Each guide roller of a lift turns on two 6000 bearings, and an M10 bolt clamps their inner rings between the sides of a steel channel; a distance piece is needed between each bearing and the channel. The channel is 90 mm wide inside, the two bearings and the sleeve between them take up 54 mm, and the inner ring is 15.1 mm across; the bolt's hole in the channel is a slot 10.5 x 13.5 mm, in which it shifts 1.75 mm each way. An M5 set screw pushes sideways on the distance piece with up to 330 N, centred 10 mm from the bearing, and the roller must slip into the channel before tightening. Production takes 1,920 a year.

Two ends with different jobs give this ring its step. Toward the bearing, a nose 14 mm across and 2 mm long touches only the 15.1 mm inner ring, so the turning outer ring stays free.

Toward the channel it is 20 mm across. With the bolt at one end of its slot, the far end of the slot lies 6.75 + 1.75 = 8.5 mm from the bolt's axis. A 14 mm ring would not reach over it; a 20 mm one does. This wide part also gives the set screw a solid surface.

The length is 17.7 mm. Two of them with the 54 mm stack make 89.4 mm, which slips into 90 mm, and the bolt draws the channel's sides in.

Turned from free-cutting steel bar with a 10.2 mm bore, it suits nearly two thousand a year, and is zinc plated.

The part in build123d (millimetres):

```python
"""Outer spacer. Its nose bears on the inner ring only, its wide end on the slotted channel."""

from build123d import *

CHANNEL_T = 3
CHANNEL_W = 96
ROLLER_L = 54
ROLLER_SEAT = 8
ROLLER_BEARING, SPACER_D, SPACER_BORE = (10, 15.1, 26, 8), 14, 10.2  # 6000: bore, inner ring, outside, width
INNER_SPACER = ROLLER_L - 2 * ROLLER_SEAT
AXLE_PLAY = 0.6  # a roller with its spacers slips into the welded and coated channel, and the axle bolt draws the sides on
OUTER_SPACER = (CHANNEL_W - 2 * CHANNEL_T - AXLE_PLAY - INNER_SPACER) / 2 - ROLLER_BEARING[3]
OUTER_SPACER_D, SPACER_NOSE = 20, 2


def outline(plane, points, radius=0):
    with BuildSketch(plane, mode=Mode.PRIVATE) as sketch:
        Polygon(*points, align=None)
        if radius:
            fillet(sketch.vertices(), radius)
    return sketch.sketch


def turned(points, bore=()):
    """The half section of a turned piece from (diameter, z) along its outside, and back along its bore."""
    inside = list(bore) or [(0, points[-1][1]), (0, points[0][1])]
    return outline(Plane.XZ, [(d / 2, z) for d, z in [*points, *inside]])


with BuildPart() as part:
    side = [(SPACER_D, 0), (SPACER_D, SPACER_NOSE), (OUTER_SPACER_D - 1, SPACER_NOSE), (OUTER_SPACER_D, SPACER_NOSE + 0.5), (OUTER_SPACER_D, OUTER_SPACER - 0.3), (OUTER_SPACER_D - 0.6, OUTER_SPACER)]
    revolve(turned(side, [(SPACER_BORE, OUTER_SPACER), (SPACER_BORE, 0)]), Axis.Z)

result = part.part
```
